We need the upper shell of a hobby servo: it closes the gear room, mounts the servo and stops its shaft. Millimetres; x, y from case centre, z from the standing plane.

- Middle shell: seam z 26.5, 40.4 × 19.7 outside, tongue 39.1 × 18.4 × 0.8 high.
- Panel under the flanges at z 26.5; 4.5 dampers on 49.5 × 10.
- Thread-forming 2 mm screws at (±17.8, ±7.5), tips z 31.5.
- x −10.1: bearing 10 wide, z 35.1 to 37.6; shaft 6.05; horn hub above z 39.2; wheel radius 8.52 up to z 31.1. Its lug, radius 7, 26° wide, z 31.1 to 33.7, points to −x at mid travel; stop it at ±102°.
- 1.5 pins: x 0.7, top z 36.7; x 9.7, top z 36.5. Gears there reach z 34.7, radii 7.28 and 2.48; the first is dished 10.4 × 1.
- Label 10.6 × 16.

Loads: 0.39 N m on the stops, 20 N sideways on the arm. 200,000 yearly.

The pins and the bearing must place this shell, because gear centres depend on them. So the rebate round the tongue has 0.15 mm of play a side, the pin seats are 1.52 mm slip fits, and the bearing seat is 9.98 mm, a light push fit.

PA6-GF30 takes the screw threads and flange loads. It is injection moulded, parted at the flanges' underside, with walls of about 1.1 mm. The roof rises where gears, pins and bearing need height.

The flanges are 2.5 mm thick and span 55 mm. The damper holes lie 0.5 mm from the tips, so they open outward through 3 mm slots. A sloping rib stiffens each flange.

Two ribs, 2.2 mm thick, hang from the ceiling. Their upper half runs into the wall of the raised roof, their lower half into the side wall. They meet the lug between radii of 5.2 and 7 mm, where a jam pushes with 0.39 / 0.0061 = 64 N. Square-ended at a radius of 9.5 mm, each rib's lower half would stop only 0.1 mm short of the side wall at its outer corner, and so thin a sliver of mould steel would soon break. So the ribs run up to 1.2 mm further. Their ends are cut parallel to the side wall, 8.8 mm from the centre line, to stay within the raised roof, whose outside lies at 8.9 mm. Screw pilots are 1.7 mm. The label lies in a recess 0.15 mm deep.

CAD program (build123d, mm):

```python
"""Top case."""

from collections import namedtuple
from math import radians, tan
from build123d import *

LENGTH, WIDTH, CORNER_R, WALL = 40.8, 20.1, 1.1, 1.2
LOW_SEAM = 5.9
SEAM = 26.5
SHOULDER = 35
DRAFT, DEEP_DRAFT = 1, 0.5
NARROWING = (SEAM - LOW_SEAM) * tan(radians(DEEP_DRAFT))  # of the middle case, each side
TONGUE_H = 0.8
TONGUE_INSET = 0.65
TONGUE_R = 0.5
TONGUE_PLAY = 0.15  # each side, so that only the gear pins and the upper bearing locate the top case
SCREW_X = 17.8
SCREW_Y = 7.5
SCREW_PILOT = 1.7
POST_R = 2
SCREW_PLACES = [(sx * SCREW_X, sy * SCREW_Y) for sx in (-1, 1) for sy in (-1, 1)]
LEAD_IN = 0.3
SEAM_BREAK = 0.15
EDGE_R = 0.2
ROOT_R = 0.4
PUSH_FIT = 0.02
PIN_SEAT_D = 1.52  # the gear pins' bores: slip fits, as the middle shell holds the pins
STACK_PLAY = 0.2  # along a stack of several pieces
CROWN_TOP, CROWN_R, CROWN_W = 37.2, 9.7, 17.8
PAD_TOP, PAD_X0, PAD_X1, PAD_BUMP_R = 37.7, 1.8, 14.4, 2.2
STEP_TOP, STEP_R = 36.6, 7
REBATE_W, REBATE_H = 0.4, 0.5  # the fine step round the shoulder
BOSS_STEPS = [(13, 38), (11, 38.8)]  # diameter, top
EAR_SPAN, EAR_W, EAR_T, EAR_R = 55, 18.5, 2.5, 1.2
MOUNT_X, MOUNT_Y, MOUNT_D, MOUNT_SLOT = 49.5, 10, 4.5, 3  # the standard servo's mounting pattern
EAR_RIB_W, EAR_RIB_H = 1, 1.6
LABEL_L = 10.6
LABEL_W = 16
LABEL_R = 0.9
LABEL_RECESS = 0.15
LABEL_X = (PAD_X0 + PAD_X1) / 2
TOP_WALL = 1.1
CEILING = CROWN_TOP - TOP_WALL
Mesh = namedtuple("Mesh", "module pinion wheel shift pressure addendum backlash pinion_clearance wheel_clearance")
MESH_3 = Mesh(0.4, 10, 35, 0.25, 25, 0.95, 0.1, 0.35, 0.3)
MESH_4 = Mesh(0.6, 9, 27, 0.25, 25, 0.95, 0.12, 0.3, 0.25)
OUTPUT_X = -10.1
MIDDLE_X = OUTPUT_X + MESH_4.module * (MESH_4.pinion + MESH_4.wheel) / 2
END_X = MIDDLE_X + MESH_3.module * (MESH_3.pinion + MESH_3.wheel) / 2
END_FLOAT = 0.1
WHEEL_GAP = 0.6
GEAR_3_FACE = 3
GEAR_TOP = 34.7
GEAR_3_DISH = 1
UNDER_WHEEL = GEAR_TOP - GEAR_3_FACE - WHEEL_GAP  # top of the output wheel and of the second gear's hub
PIN_BOSS_D = 3.6
MIDDLE_PIN_Z, MIDDLE_PIN_L, END_PIN_Z, END_PIN_L = 19.7, 17, 25, 11.5
TRAVEL, OVERTRAVEL = 90, 12  # each way: as commanded, and on to the hard stop, which pulses of 500 and 2500 us still clear
SPLINE_TIP = 42.5
BEARING_D = 10
BEARING_W = 2.5
OUTER_RING_BORE = 8.8
UPPER_BEARING_Z = 35.1
SHAFT_HOLE = 6.4
LUG_ANGLE = 26
STOP_R, STOP_W, STOP_Z = 5.2, 2.2, UNDER_WHEEL + WHEEL_GAP


def level(z):
    return Plane.XY.offset(z)


def case_outline(z, inset, radius):
    """The case's rounded rectangle at height z, inset from its size at the lower seam."""
    with BuildSketch(level(z)) as outline:
        RectangleRounded(LENGTH - 2 * inset, WIDTH - 2 * inset, radius)
    return outline.sketch


def corner_fields(z, reach):
    """Four rounded fields that run from `reach` inside each case screw out past the corner."""
    with BuildSketch(level(z)) as fields:
        with Locations([(x + (LENGTH / 4 - reach) * x / SCREW_X, y + (WIDTH / 4 - reach) * y / SCREW_Y) for x, y in SCREW_PLACES]):
            RectangleRounded(LENGTH / 2, WIDTH / 2, reach)
    return fields.sketch


def drafted(outline, to, draft=DRAFT):
    """A level outline drawn up or down to height `to`, narrowing by its draft."""
    solids = []
    for face in outline.faces():
        z = face.center().Z
        solid = Solid.extrude_taper(face if face.normal_at().Z > 0 else -face, (0, 0, abs(to - z)), draft)
        solids.append(solid if to > z else solid.mirror(level(z)))
    return Part(solids)


def room(opening, bottom, inset, draft=DRAFT):
    """The inside of a shell between its four screw posts, from the height of its opening to that of its bottom."""
    posts = corner_fields(bottom, POST_R + abs(bottom - opening) * tan(radians(draft)))
    with BuildPart() as inside:
        add(drafted(case_outline(opening, inset, CORNER_R), bottom, draft))
        fillet(inside.edges().group_by(Axis.Z)[-1 if bottom > opening else 0], ROOT_R)
        add(drafted(posts, opening, draft), mode=Mode.SUBTRACT)
    return inside.part


def crown_outline(z, inset):
    """The raised deck: round about the output, straight toward the label pad."""
    with BuildSketch(level(z)) as outline:
        with Locations((OUTPUT_X, 0)):
            Circle(CROWN_R - inset)
            Rectangle(PAD_X1 - WALL - OUTPUT_X, CROWN_W - 2 * inset, align=(Align.MIN, Align.CENTER))
        fillet(outline.vertices().filter_by_position(Axis.X, OUTPUT_X + 1, PAD_X0), 3)
    return outline.sketch


def tip_radius(mesh):
    """Of the mesh's wheel."""
    return mesh.module * (mesh.wheel / 2 + mesh.addendum - mesh.shift)


def discs(z, d, places=((0, 0),)):
    with BuildSketch(level(z)) as outline:
        with Locations(*places):
            Circle(d / 2)
    return outline.sketch


def lead_in(d, at, into, size=LEAD_IN):
    """The cone that chamfers the mouth of a bore, which runs up (1) or down (-1) from there."""
    return Solid.make_cone(d / 2 + size, d / 2 - size, 2 * size, Plane(origin=at, z_dir=(0, 0, into)))


def seat(d, mouth, floor, x=0, y=0, size=LEAD_IN):
    """A plain bore with a lead-in at its mouth."""
    with BuildPart() as bore:
        extrude(discs(mouth, d, [(x, y)]), floor - mouth)
        add(lead_in(d, (x, y, mouth), 1 if floor > mouth else -1, size))
    return bore.part


root, roof, ledge = SHOULDER - REBATE_H - LEAD_IN, SHOULDER - WALL, SEAM + TONGUE_H
output, end = [(OUTPUT_X, 0)], [(END_X, 0)]
seat_foot, seat_top = UPPER_BEARING_Z + 0.1, UPPER_BEARING_Z + BEARING_W + END_FLOAT
pin_seats = [(MIDDLE_X, GEAR_TOP - GEAR_3_DISH + END_FLOAT, MIDDLE_PIN_Z + MIDDLE_PIN_L + STACK_PLAY),  # place, mouth, floor
             (END_X, GEAR_TOP + END_FLOAT, END_PIN_Z + END_PIN_L + STACK_PLAY)]
with BuildPart() as plateau:  # the shoulder, set back from the walls by a fine step
    inset = NARROWING + (root - SEAM) * tan(radians(DRAFT)) + REBATE_W
    add(drafted(case_outline(root, inset, TONGUE_R), SHOULDER))
    fillet(plateau.edges().group_by(Axis.Z)[-1], SEAM_BREAK)
with BuildPart() as crown:
    add(drafted(crown_outline(root, 0), CROWN_TOP))
    fillet(crown.edges().group_by(Axis.Z)[-1], EDGE_R)
    for d, top in BOSS_STEPS:
        add(drafted(discs(CROWN_TOP, d, output), top))
        fillet(crown.edges().group_by(Axis.Z)[-1], EDGE_R)
with BuildPart() as pad:  # label pad, with a round bump over the middle pin
    with BuildSketch(level(root)) as outline:
        with Locations((LABEL_X, 0)):
            RectangleRounded(PAD_X1 - PAD_X0, CROWN_W, 0.5)
        with Locations((PAD_X0, 0)):
            Circle(PAD_BUMP_R)
        fillet(outline.vertices().filter_by(lambda v: abs(v.X - PAD_X0) < 0.1 and abs(v.Y) < 2 * PAD_BUMP_R), 0.5)
    extrude(amount=PAD_TOP - root, taper=DRAFT)
    fillet(pad.edges().group_by(Axis.Z)[-1], EDGE_R)
with BuildPart() as step:  # low curved step round the end pin
    add(drafted(discs(root, 2 * STEP_R, end), STEP_TOP))
    fillet(step.edges().group_by(Axis.Z)[-1], EDGE_R)
with BuildPart() as ear:
    with BuildSketch(level(SEAM)):
        with Locations((EAR_SPAN / 2, 0)):
            RectangleRounded((EAR_SPAN - LENGTH) / 2 + 2 * EAR_R, EAR_W, EAR_R, align=(Align.MAX, Align.CENTER))
    extrude(amount=EAR_T, taper=DRAFT)
    fillet(ear.edges().group_by(Axis.Z)[-1], EDGE_R)
    with BuildSketch(level(SEAM)):
        with Locations((MOUNT_X / 2, -MOUNT_Y / 2), (MOUNT_X / 2, MOUNT_Y / 2)):
            Circle(MOUNT_D / 2)
            Rectangle(MOUNT_D, MOUNT_SLOT, align=(Align.MIN, Align.CENTER))
    extrude(amount=EAR_T, mode=Mode.SUBTRACT)
    with BuildSketch(Plane.XZ):  # blend into the end wall
        with Locations((LENGTH / 2 - NARROWING - EAR_T * tan(radians(DRAFT)) + ROOT_R, SEAM + EAR_T + ROOT_R)):
            Rectangle(2 * ROOT_R, 2 * ROOT_R, align=(Align.MAX, Align.MAX))
            Circle(ROOT_R, mode=Mode.SUBTRACT)
    extrude(amount=EAR_W / 2 - LEAD_IN, both=True)
    with BuildSketch(Plane.XZ):
        Polygon((LENGTH / 2 - WALL, SEAM + EAR_T), (EAR_SPAN / 2 - 0.4, SEAM + EAR_T), (LENGTH / 2 - WALL, SEAM + EAR_T + EAR_RIB_H), align=None)
    extrude(amount=EAR_RIB_W / 2, both=True)
with BuildPart() as case:
    add(drafted(case_outline(SEAM, NARROWING, CORNER_R - NARROWING), SHOULDER - REBATE_H))
    fillet(case.edges().group_by(Axis.Z)[-1], EDGE_R)
    add([plateau, crown, pad, step])
    with PolarLocations(0, 2):
        add(ear)
    with BuildSketch(level(PAD_TOP)):
        with Locations((LABEL_X, 0)):
            RectangleRounded(LABEL_L + 0.2, LABEL_W + 0.2, LABEL_R + 0.1)
    extrude(amount=-LABEL_RECESS, mode=Mode.SUBTRACT)
    # gear room, rebate and the screws' pilot holes
    add(room(SEAM, roof, NARROWING + TOP_WALL), mode=Mode.SUBTRACT)
    add([drafted(crown_outline(roof, TOP_WALL + 0.05), CEILING), drafted(discs(roof, 2 * (STEP_R - WALL), end), STEP_TOP - WALL)], mode=Mode.SUBTRACT)
    add(drafted(discs(SEAM, 2 * (tip_radius(MESH_4) + LEAD_IN), output), roof), mode=Mode.SUBTRACT)
    extrude(case_outline(SEAM, NARROWING + TONGUE_INSET - TONGUE_PLAY, TONGUE_R), TONGUE_H, mode=Mode.SUBTRACT)
    add(drafted(discs(ledge, SCREW_PILOT, SCREW_PLACES), roof, DEEP_DRAFT), mode=Mode.SUBTRACT)
    # two ribs that stop the output gear's lug
    with BuildSketch(level(CEILING), mode=Mode.PRIVATE) as stops:
        for side in (-1, 1):
            with Locations(Location((OUTPUT_X, 0), side * (180 - TRAVEL - OVERTRAVEL - LUG_ANGLE / 2))):
                with Locations((STOP_R, -side * STOP_W / 2)):
                    Rectangle(CROWN_R + WALL - STOP_R, STOP_W, align=(Align.MIN, Align.CENTER))
        Rectangle(LENGTH, CROWN_W - 0.2, mode=Mode.INTERSECT)  # they end within the side walls and the crown's
    add(drafted(stops.sketch, STOP_Z, DEEP_DRAFT))
    # bearing seat and pin bosses
    add(drafted(discs(CEILING, BEARING_D + 2 * TOP_WALL, output), seat_foot))
    add(seat(BEARING_D - PUSH_FIT, seat_foot, seat_top, OUTPUT_X), mode=Mode.SUBTRACT)
    extrude(discs(seat_top, OUTER_RING_BORE - 0.2, output), STACK_PLAY, mode=Mode.SUBTRACT)
    extrude(discs(seat_top, SHAFT_HOLE, output), SPLINE_TIP - seat_top, mode=Mode.SUBTRACT)
    for x, mouth, floor in pin_seats:  # slip fits, so that the case comes off and leaves the pins in the middle shell
        add(drafted(discs(CEILING, PIN_BOSS_D, [(x, 0)]), mouth))
        add(seat(PIN_SEAT_D, mouth, floor, x, size=EDGE_R), mode=Mode.SUBTRACT)
    add([lead_in(SCREW_PILOT, (*place, ledge), 1) for place in SCREW_PLACES], mode=Mode.SUBTRACT)

result = case.part
```
